- Lower shelf of a robot's lift carriage. It rests on the ball nut and carries the shoulder motor. Datum: shoulder axis, z up, in mm.
- Carriage plate: upright, face at x = -48 with a 2 deep rebate; M5 screws through it at y = ±39.
- Ball nut at (-22, -68): body 24 passes up, flange bears from below and must find its own centre. Two M3 guide screws on radius 16 at 45 and 225 degrees; two M5 switches on 16.5 at -22.5 and 157.5, with leads from below. The nut may lift the arm but never pull it down: if the arm is held up, the nut must be free to sink 15 away, and the switches stop the lift.
- Idler shaft at (80, 0): bearing 16 x 5, must draw out downward.
- Motor below, at (40.2, -68.8): pilot 22, M3 on a 31 square; moves 1 each way along the line to the idler.
- M6 x 0.75 sensor at (-33.4, 12.1); leads through a grommet for a 36 hole on the axis.
- M5 bolts to a shelf above at (110, ±38). A belt's tension roller hangs from that shelf; its M4 screw at (47.2, 21.2) is turned from below.
- Room: a post at y = 53.3, a flat cable that rises past the shelf at x = -41 from y = 48.5 outward, a wall at y = -106.
- Up to 800 N at the nut. 60 a year.

The nut lifts the whole arm through this shelf, while the belts need motor and idler in line. Both ask for one stiff plate with accurate bores, so I mill it from 9.53 mm aluminium, on both sides.

The nut's hole is 25 for a 24 body. The play lets the nut follow its screw, and the shelf simply rests on the flange, so the screw can't pull the arm down; only the guide screws and switches are threaded in beside it.

The idler's bearing slides into a 16.01 bore that is open downward, so the shaft comes out without taking the carriage apart. The motor's pilot and screw holes are slots that point at the idler and allow 1.2 mm each way.

The shelf's end sits in the carriage plate's rebate, which sets its height; screws into two M5 threads in its edge clamp it there. Two bolts at the far end tie it to the shelf above. The outline ends at y = 47.5, 5.8 mm from the post and 1 mm from the flat cable, so that edge must be deburred.

The part in FreeCAD (millimetres):

```python
"""Motor shelf."""

import math
import FreeCAD as App
import Part
from FreeCAD import Vector

UP = Vector(0, 0, 1)
DOWN = Vector(0, 0, -1)
LEFT = Vector(-1, 0, 0)
AXIS = [(0, 0)]


def sin(angle):
    return math.sin(math.radians(angle))


def cos(angle):
    return math.cos(math.radians(angle))


def polar(radius, angles, centre=(0, 0)):
    return [(centre[0] + radius * cos(a), centre[1] + radius * sin(a)) for a in angles]


def grid(xs, ys):
    return [(x, y) for x in xs for y in ys]


def both(size, middle=0):
    return middle - size, middle + size


def square(side, centre=(0, 0)):
    return grid(both(side / 2, centre[0]), both(side / 2, centre[1]))


PITCH = {3: 0.5, 4: 0.7, 5: 0.8, 6: 1}  # ISO metric coarse
CLEAR = {3: 3.4, 4: 4.5, 5: 5.5, 6: 6.6}  # ISO 273 medium
SENSOR_D = 6
LEAD_IN = 0.5
B688 = (8, 16, 5)
SLIP_688 = 16.01  # H7: the idler shaft slides into place with its lower bearing already pressed on
THREE_EIGHTHS = 9.53
TOOTH = 3
SHOULDER_FIRST = (16, 72, 100, 9, 0)
SHOULDER_SECOND = (18, 80, 107, 15, 1)


def pitch_radius(teeth):
    return teeth * TOOTH / (2 * math.pi)


def centres(stage):
    """The distance between the axes at which the belt, less its spare teeth, is tight."""
    step, span = pitch_radius(stage[1]) - pitch_radius(stage[0]), (stage[2] - stage[4] - (stage[0] + stage[1]) / 2) * TOOTH
    distance = span / 2
    for _ in range(20):
        lean = math.asin(step / distance)
        distance = (span - 2 * step * lean) / (2 * math.cos(lean))
    return distance


WEB_X = -48
WEB_W = 95
REBATE = 2
SHELF_END = 120
SCREW_AT = (-22, -68)
NUT_D = 24
NUT_PLAY = 1
NUT_HOLES = polar(16, (0, 45, 135, 180, 225, 315))  # DIN 69051-5, hole pattern 1
NUT_SWITCHES = polar(16.5, (-22.5, 157.5), SCREW_AT)  # their plungers bear on the flange midway between two holes
NUT_SCREWS = [(SCREW_AT[0] + x, SCREW_AT[1] + y) for x, y in NUT_HOLES[1::3]]
SWITCH_LEADS = (-16, -43)
NEMA17 = (42.3, 48, 31, 22, 5, 24)
SHELF_SCREWS_Y, SPACERS = both(39), [(110, y) for y in both(38)]
HOME_R = 35.5
SHOULDER_IDLER_AT, SHOULDER_MOTOR_ANGLE = (centres(SHOULDER_SECOND), 0), -120
SHOULDER_MOTOR_AT = polar(centres(SHOULDER_FIRST), [SHOULDER_MOTOR_ANGLE], SHOULDER_IDLER_AT)[0]
SHOULDER_HOME = polar(HOME_R, [-200])
TENSION = 1.2  # the motor slides so far each way
BELT_BACK = 0.8  # from the pitch line
ROLLER_D = 19
ECCENTRIC = 3
IDLER_SCREWS = polar(11.5, (90, 270), SHOULDER_IDLER_AT)


def belt_path(wheels):
    """Clockwise round wheels (centre, pitch radius; negative on the belt's back): the angle at which the belt leaves each, its run to the next, and its wrap there."""
    spans = [(b[0] - a[0], b[1] - a[1], first - second) for (a, first), (b, second) in zip(wheels, wheels[1:] + wheels[:1])]
    leaves = [math.degrees(math.atan2(y, x) + math.acos(step / math.hypot(x, y))) for x, y, step in spans]
    wraps = [math.copysign(1, radius) * (a - b) % 360 for a, b, (_, radius) in zip(leaves, leaves[1:] + leaves[:1], wheels[1:] + wheels[:1])]
    return list(zip(leaves, [math.sqrt(x * x + y * y - step * step) for x, y, step in spans], wraps))


def belt_wheels(stage):
    """The small pulley at the origin, the large one along x, and the roller, pressed into the return run until the belt is tight."""
    wheels = [((0, 0), pitch_radius(stage[0])), ((centres(stage), 0), pitch_radius(stage[1]))]
    radius, low, high = ROLLER_D / 2 + BELT_BACK, -wheels[1][1], wheels[0][1]
    for _ in range(40):
        middle = (low + high) / 2
        trial = wheels + [((centres(stage) - wheels[1][1] - ROLLER_ROOM[stage], middle), -radius)]
        length = sum(run + math.radians(wrap) * abs(r) for (_, run, wrap), (_, r) in zip(belt_path(trial), trial[1:] + trial[:1]))
        low, high = (middle, high) if length < stage[2] * TOOTH else (low, middle)
    return trial


def roller_place(stage, pinion, heading):
    """The screw of a tension roller; x points to the roller's middle."""
    belt = App.Placement(Vector(*pinion, 0), App.Rotation(UP, heading))
    roller = App.Placement(Vector(*belt_wheels(stage)[2][0], 0), App.Rotation(UP, 180))
    return belt * roller * App.Placement(Vector(-ECCENTRIC, 0, 0), App.Rotation())


ROLLER_ROOM = {SHOULDER_SECOND: 12}  # from the large pulley to the roller's middle, along x
SHOULDER_ROLLER = roller_place(SHOULDER_SECOND, SHOULDER_IDLER_AT, 180)
SHOULDER_ROLLER_AT = (SHOULDER_ROLLER.Base.x, SHOULDER_ROLLER.Base.y)


def on(points, z):
    return [Vector(x, y, z) for x, y in points]


def drill(places, d, depth, way=UP):
    """Holes into a face that looks that way."""
    return [Part.makeCylinder(d / 2, depth, p, way * -1) for p in places]


def tap(places, d, depth, way=UP):
    """A blind thread, with the tap drill's hole three pitches deeper."""
    pitch = PITCH[d]
    return drill(places, d, depth, way) + drill(places, d - pitch, depth + 3 * pitch, way)


def lead_in(places, d, way=UP, size=LEAD_IN):
    return [Part.makeCone(d / 2 + size, d / 2, size, p, way * -1) for p in places]


def seat(places, d, depth, way=UP):
    return drill(places, d, depth, way) + lead_in(places, d, way)


def slots(points, z, length, width, depth, angle=0):
    r = width / 2
    h = length / 2 - r
    outline = Part.Wire([
        Part.LineSegment(Vector(-h, -r, 0), Vector(h, -r, 0)).toShape(),
        Part.Arc(Vector(h, -r, 0), Vector(h + r, 0, 0), Vector(h, r, 0)).toShape(),
        Part.LineSegment(Vector(h, r, 0), Vector(-h, r, 0)).toShape(),
        Part.Arc(Vector(-h, r, 0), Vector(-h - r, 0, 0), Vector(-h, -r, 0)).toShape(),
    ])
    slot = Part.Face(outline).extrude(Vector(0, 0, -depth))
    turn = App.Rotation(UP, angle)
    return [slot.transformed(App.Placement(p, turn).toMatrix()) for p in on(points, z)]


SHELF_X = WEB_X - REBATE


def motor_slots(centre, z, depth, angle):
    """A 42 mm motor's pilot and screws, with room to tighten its belt."""
    pilot = slots([centre], z, NEMA17[3] + 0.2 + 2 * TENSION, NEMA17[3] + 0.2, depth, angle)
    screws = slots(square(NEMA17[2], centre), z, CLEAR[3] + 0.2 + 2 * TENSION, CLEAR[3] + 0.2, depth, angle)
    return pilot + screws


corners = on([(SHELF_X, -92), (68, -92), (SHELF_END, -WEB_W / 2), (SHELF_END, WEB_W / 2), (SHELF_X, WEB_W / 2)], 0)
shelf = Part.Face(Part.makePolygon(corners + corners[:1])).extrude(Vector(0, 0, THREE_EIGHTHS))
uprights = [e for e in shelf.Edges if e.BoundBox.ZLength > THREE_EIGHTHS / 2]
shelf = shelf.makeFillet(8, [e for e in uprights if e.CenterOfMass.x > SHELF_X + 1 or e.CenterOfMass.y < 0])

holes = seat(on(AXIS, THREE_EIGHTHS), 36, THREE_EIGHTHS)  # cable way
holes += seat(on([SCREW_AT], 0), NUT_D + NUT_PLAY, THREE_EIGHTHS, DOWN)  # the nut finds its own place on the screw
holes += drill(on(NUT_SCREWS, THREE_EIGHTHS), 3, THREE_EIGHTHS)
holes += drill(on(NUT_SWITCHES, THREE_EIGHTHS), 5, THREE_EIGHTHS)
holes += drill(on([SWITCH_LEADS], THREE_EIGHTHS), CLEAR[5], THREE_EIGHTHS)
holes += seat(on([SHOULDER_IDLER_AT], 0), SLIP_688, B688[2], DOWN)  # the idler shaft draws out downward, and frees both belts
holes += drill(on(IDLER_SCREWS, THREE_EIGHTHS), 4, THREE_EIGHTHS)
holes += drill(on([SHOULDER_ROLLER_AT], THREE_EIGHTHS), 8, THREE_EIGHTHS)  # lets a key reach the tension roller's screw from below
holes += drill(on([SHOULDER_IDLER_AT], THREE_EIGHTHS), 12, THREE_EIGHTHS)
holes += motor_slots(SHOULDER_MOTOR_AT, THREE_EIGHTHS, THREE_EIGHTHS, SHOULDER_MOTOR_ANGLE)
holes += drill(on(SHOULDER_HOME, THREE_EIGHTHS), SENSOR_D, THREE_EIGHTHS)
holes += drill(on(SPACERS, THREE_EIGHTHS), CLEAR[5], THREE_EIGHTHS)
holes += tap([Vector(SHELF_X, y, THREE_EIGHTHS / 2) for y in SHELF_SCREWS_Y], 5, 11, LEFT)

result = shelf.cut(holes).removeSplitter()
Part.show(result)
```
